The tracker's 3.1 kg telescope turns on two of these, one each side. Distances run outward from its middle. The telescope's aluminium bench has its face at 35 mm, with a 22 mm bore, its mouth chamfered 0.5 mm, through an 8 mm cheek, four M4 threads on a 38 mm circle and two 3 mm dowels on the same circle, midway between threads. A 7005 bearing (25 x 47 x 12, inner ring 32 outside) starts at 48. From 60 to 78 comes a hub with a 25 mm bore, driven with up to 0.65 N m through a 4 x 4 x 12 key. A nut, M24 x 1 and 6 high, clamps both. The bearing housing leaves a 71 mm recess up to 44.6, then a 41 mm bore. Wires pass through one shaft in a liner with 12 mm bore and 1.5 mm wall. Angles must hold to 10 µrad, 0 to 40 °C. 1,000 a year.

Weight hardly loads this shaft: 15 N at 19 mm from bearing to bench is 0.3 N m. Accuracy and the wires set its sizes.

It is turned from stainless 420, hardened, and ground on its seats. The bearing's seat is 0.002 mm tight, so the ring has no play. The hub's seat is 0.04 mm under its bore, so the hub slides on. Reliefs at the shoulders let the grinding wheel run out.

The liner needs a 15 mm bore. That leaves 2.5 mm of steel under the keyway, so I wouldn't open it further.

The corners of the keyway's floor have a 0.1 mm radius, and may have 0.16 at most, because a standard 4 x 4 key is chamfered only 0.16 to 0.25 mm. On a 0.5 mm radius the key would ride up by 0.25 to 0.34 mm, and a standard hub keyway leaves just 0.3 mm over it.

A 48 mm flange, 5 mm thick, bolts to the bench. With M4 heads on it, it ends at 44 mm, just short of the recess's end at 44.6. The 22 mm pilot has 0.04 mm of play; the two dowels cut that to 0.01. At 19 mm radius that still allows a twist of 0.5 mrad, so the grip of the four screws has to hold the angle. Tightened to 2 kN each, with a friction of 0.15, they hold 23 N m against the motor's 0.65. A 29 mm shoulder carries the bearing's inner ring and passes the 41 mm bore freely.

The part in FreeCAD (millimetres):

```python
"""Stub shaft. Pilot and flange for the bench, a 7005 seat, the hub's seat and the nut's M24 x 1."""

import math
import FreeCAD as App
import Part
from FreeCAD import Vector

SLIP = 0.04  # play of a pilot or hub, on the diameter
TIGHT = 0.02  # twice the play of the dowels in the flange
FINE = 1  # pitch of the nut's thread
RELIEF = {0.7: (1.2, 0.5), 1: (2, 0.7), 1.25: (2.5, 0.9), 1.75: (3, 1.2), 3.175: (5, 2.2)}  # a thread's relief by its pitch: width, depth
CLEAR = {2: 2.2, 2.5: 2.7, 3: 3.4, 4: 4.5, 5: 5.5, 6: 6.6}
SEAT_OVER = 0.002
GRINDING_RELIEF = (2.5, 0.3, 0.6, 15)  # DIN 509-E: width, depth, radius, angle of the ramp
KEY_W = 4
KEY_L = 12
KEY_DEPTH = 2.5
KEYSEAT_FILLET = 0.1  # 0.16 at most, to clear a standard key's chamfer
TILT_BEARING, TILT_BEARING_X = (25, 32, 47, 12), 48  # 7005, back to back
TILT_HUB_X = 60
STUB_END = 85
TILT_THREAD = 24
TILT_THREAD_X = 76
TILT_KEY_X = 69
STUB_SHOULDER_D = 29
STUB_PILOT_L = 5
STUB_FLANGE_D, STUB_FLANGE_T, STUB_PILOT, STUB_BORE, STUB_SCREW_R = 48, 5, 22, 15, 19
SMALL_DOWEL = (3, 10)
BENCH_HALF = 35


def circle_of(r, count, start=0):
    turns = [math.radians(start + 360 * k / count) for k in range(count)]
    return [(r * math.cos(a), r * math.sin(a)) for a in turns]


def outline(points):
    """A closed face in XZ through (x, z) or (x, z, corner radius). Rounded corners are square; the last point is sharp."""
    corners = [Vector(p[0], 0, p[1]) for p in points]
    edges = []
    last = corners[-1]
    for k, corner in enumerate(corners):
        if len(points[k]) == 3:
            radius = points[k][2]
            back = (corners[k - 1] - corner).normalize()
            ahead = (corners[k + 1] - corner).normalize()
            start, end = corner + back * radius, corner + ahead * radius
            middle = corner + (back + ahead) * (radius * (1 - math.sqrt(0.5)))
            edges.append(Part.LineSegment(last, start).toShape())
            edges.append(Part.Arc(start, middle, end).toShape())
            last = end
        else:
            edges.append(Part.LineSegment(last, corner).toShape())
            last = corner
    return Part.Face(Part.Wire(edges))


def drill(top, points, d, depth):
    """Cutters for holes that go down from a level face."""
    return [Part.makeCylinder(d / 2, depth, Vector(x, y, top - depth)) for x, y in points]


def grinding_relief(r, start, end, next_seat=None):
    """Profile from a seat's end: a ramp down, then a radius into a shoulder or a ramp up to the next seat."""
    _, depth, radius, angle = GRINDING_RELIEF
    ramp = math.copysign(lean(depth, 90 - angle), end - start)
    return [(r, start), (r - depth, start + ramp), *([(r - depth, end - ramp), (next_seat, end)] if next_seat else [(r - depth, end, radius)])]


def keyseat(d, z):
    floor, half, reach = d / 2 - KEY_DEPTH, KEY_W / 2, (KEY_L - KEY_W) / 2
    a, b = Vector(floor, -half, z - reach), Vector(floor, half, z - reach)
    c, e = Vector(floor, half, z + reach), Vector(floor, -half, z + reach)
    slot = Part.Wire([
        Part.Arc(a, Vector(floor, 0, z - KEY_L / 2), b).toShape(),
        Part.LineSegment(b, c).toShape(),
        Part.Arc(c, Vector(floor, 0, z + KEY_L / 2), e).toShape(),
        Part.LineSegment(e, a).toShape(),
    ])
    seat = Part.Face(slot).extrude(Vector(KEY_W, 0, 0))
    return seat.makeFillet(KEYSEAT_FILLET, [edge for edge in seat.Edges if edge.CenterOfMass.x < floor + 0.01])


def threaded_end(d, pitch, shoulder, end):
    """Profile of an outside thread from its shoulder: relief, crest and lead-in."""
    (width, depth), sign = RELIEF[pitch], math.copysign(1, end - shoulder)
    return [(d / 2 - depth, shoulder), (d / 2 - depth, shoulder + sign * width), (d / 2, shoulder + sign * width), (d / 2, end - sign * depth), (d / 2 - depth, end)]


def lean(height, angle):
    return height * math.tan(math.radians(angle))


STUB_DOWELS = circle_of(STUB_SCREW_R, 2, 90)

seat, hub, pilot, bore = (TILT_BEARING[0] + SEAT_OVER) / 2, (TILT_BEARING[0] - SLIP) / 2, (STUB_PILOT - SLIP) / 2, STUB_BORE / 2
nose, flange, rim, shoulder, width = BENCH_HALF - STUB_PILOT_L, BENCH_HALF + STUB_FLANGE_T, STUB_FLANGE_D / 2, STUB_SHOULDER_D / 2, GRINDING_RELIEF[0]
profile = outline([(pilot - 0.6, nose), (pilot, nose + 1), *grinding_relief(pilot, BENCH_HALF - width, BENCH_HALF), (rim, BENCH_HALF, 0.5), (rim, flange, 0.5), (shoulder, flange, 1),
                   (shoulder, TILT_BEARING_X), *grinding_relief(seat, TILT_BEARING_X + width, TILT_BEARING_X)[::-1], *grinding_relief(seat, TILT_HUB_X, TILT_HUB_X + width, hub),
                   (hub, TILT_THREAD_X - 0.7), (hub - 0.5, TILT_THREAD_X), *threaded_end(TILT_THREAD, FINE, TILT_THREAD_X, STUB_END),
                   (bore + 0.8, STUB_END), (bore, STUB_END - 1.5), (bore, nose + 1.5), (bore + 0.8, nose)])
stub = profile.revolve(Vector(0, 0, 0), Vector(0, 0, 1), 360)
cutters = drill(flange, circle_of(STUB_SCREW_R, 4, 45), CLEAR[4], STUB_FLANGE_T)
cutters += drill(flange, STUB_DOWELS, SMALL_DOWEL[0] + TIGHT / 2, STUB_FLANGE_T)
cutters.append(keyseat(TILT_BEARING[0], TILT_KEY_X))
for cutter in cutters:
    stub = stub.cut(cutter)

result = stub
Part.show(result)
```
